On an anchor bow roller, the rope must not jump out of the roller at the arm's tip. This part keeps it in.

- It swings freely on the roller's 6.35 mm axle, inside a fork 57 mm wide between its cheeks. The cheeks are 2 mm thick, with straight edges 10 mm each side of the axle. With the arm raised, the fork points forward and 32 degrees up.
- The roller is 50 mm across its flanges and 47 mm long over them. Its hub is 48 mm long and its waist 28 mm across.
- A 4.8 mm rope with an end chain up to 12 mm across passes between this part and the waist.
- With no rope it must hang forward over the roller, and not fall away. It must be able to swing to the other side as the arm folds back.
- The winch, pulling 450 N, can wedge the anchor's shackle under it.
- Fresh water and weather; 12,000 a year.

A stirrup does this with one strip: two legs on the axle and a bridge across the groove. The wedged shackle tries to open the bridge, so the strip is 3 mm S355MC, 16 mm wide. The winch's 450 N at the middle of the bridge, with 53 mm between the middles of the legs, gives 450 × 53 / 4 = 5,960 N mm; on 16 × 3² / 6 = 24 mm³ that is about 250 MPa. DC01 may yield at 140 MPa, and a bridge of it then folds open at about 380 N. S355MC yields at 355 MPa or more, so the bridge begins to yield at 355 × 24 × 4 / 53 = about 640 N, 1.4 times the winch's pull, and it takes the same bends. It is hot-rolled, so I order it pickled: the electrocoat doesn't hold on mill scale. Its strength against a hard overpull is still to be tested.

The legs are 56 mm over their outsides, which leaves 0.5 mm a side in the fork, and 50 mm inside, 1 mm clear of each hub end. The bridge's shoulders pass 1 mm outside the roller's flanges. The middle is arched about 6.5 mm higher, which gives 18.5 mm over the waist for the chain.

Four small ears, one on each edge of each leg, are turned outward over the fork's cheeks. They stop the swing at about 78 degrees either side of the fork's line, so the stirrup hangs over the rope and needs no extra stop. Relief notches flank each ear so that its bend doesn't tear the leg.

A progressive die pierces, notches, bends and crops it. It is then tumbled and electrocoated.

The part in CadQuery (millimetres):

```python
"""Upper guide."""

from math import copysign, cos, radians, sin
import cadquery as cq

SHEET_T = 2.0
SIDE_PLAY = 0.5
PIN_HOLE = 6.6
FORK_W = 30.5
STIRRUP_T = 3  # S355MC: it bears the anchor's shackle, which the winch wedges under its arch
STIRRUP_W, STIRRUP_B, STIRRUP_BEND = FORK_W - SHEET_T - SIDE_PLAY, 16, 2
STIRRUP_L, STIRRUP_HEEL, STIRRUP_CORNER = 29, 8.5, 3
CROWN_FLAT, CROWN_R, ARCH_ANGLE, ARCH_FLAT = 8, 12, 40, 4  # arch that passes the rope's chain
EAR_AT, EAR_OFFSET, EAR_W, EAR_H = 8.7, 7.5, 7, 5.2
EAR_BEND, EAR_RELIEF = 2, 3  # a relief notch on each side of an ear
ARCH_RADII = CROWN_R + STIRRUP_BEND + STIRRUP_T
ARCH_H = ARCH_RADII * (1 - cos(radians(ARCH_ANGLE))) + ARCH_FLAT * sin(radians(ARCH_ANGLE))
SHOULDER = STIRRUP_W - STIRRUP_BEND - STIRRUP_T - CROWN_FLAT / 2 - ARCH_RADII * sin(radians(ARCH_ANGLE)) - ARCH_FLAT * cos(radians(ARCH_ANGLE))
STIRRUP_LEG = STIRRUP_L - STIRRUP_BEND - STIRRUP_T + STIRRUP_HEEL
STIRRUP_BENDS = [(CROWN_R, ARCH_ANGLE, ARCH_FLAT), (STIRRUP_BEND, -ARCH_ANGLE, SHOULDER), (STIRRUP_BEND, 90, STIRRUP_LEG)]

# Ends of the flats along the middle of the sheet: x, y and heading, clockwise from +y
crown = STIRRUP_T / 2 - STIRRUP_L - ARCH_H
run = [(crown, 0, 0), (crown, CROWN_FLAT / 2, 0)]
for radius, angle, flat in STIRRUP_BENDS:
    x, y, start = run[-1]
    end = start + radians(angle)
    r = copysign(radius + STIRRUP_T / 2, angle)
    x += r * (cos(start) - cos(end))
    y += r * (sin(end) - sin(start))
    run += [(x, y, end), (x + flat * sin(end), y + flat * cos(end), end)]
outer = [(x - STIRRUP_T / 2 * cos(a), y + STIRRUP_T / 2 * sin(a)) for x, y, a in run]
inner = [(x + STIRRUP_T / 2 * cos(a), y - STIRRUP_T / 2 * sin(a)) for x, y, a in run]

profile = cq.Workplane("XY").moveTo(*inner[0])
for side in (outer, inner[::-1]):
    profile = profile.lineTo(*side[0]).lineTo(*side[1])
    for i in range(2, len(side), 2):
        profile = profile.tangentArcPoint(side[i], relative=False).lineTo(*side[i + 1])

stirrup = profile.close().extrude(STIRRUP_B / 2)
stirrup = stirrup.faces(">X").edges(">Z").fillet(STIRRUP_CORNER)

# An ear on each edge, turned outward, stops the swing on the fork
root = EAR_OFFSET - EAR_BEND
relief = (
    cq.Workplane("XY", origin=(-EAR_AT - EAR_W / 2, STIRRUP_W, root))
    .box(EAR_W + 2 * EAR_RELIEF, 2 * STIRRUP_T, STIRRUP_B, centered=(True, True, False))
)
bend_y = STIRRUP_W + EAR_BEND
bend_r = EAR_BEND + STIRRUP_T
c45 = cos(radians(45))
ear = (
    cq.Workplane("YZ", origin=(-EAR_AT, 0, 0))
    .moveTo(bend_y - bend_r, root)
    .threePointArc((bend_y - bend_r * c45, root + bend_r * c45), (bend_y, root + bend_r))
    .lineTo(STIRRUP_W + EAR_H, root + bend_r)
    .lineTo(STIRRUP_W + EAR_H, EAR_OFFSET)
    .lineTo(bend_y, EAR_OFFSET)
    .threePointArc((bend_y - EAR_BEND * c45, root + EAR_BEND * c45), (STIRRUP_W, root))
    .close()
    .extrude(-EAR_W)
)
stirrup = stirrup.cut(relief).union(ear)
stirrup = stirrup.mirror("XY", union=True)
stirrup = stirrup.mirror("XZ", union=True)

pin = cq.Workplane("XZ").circle(PIN_HOLE / 2).extrude(FORK_W, both=True)
result = stirrup.cut(pin)
```
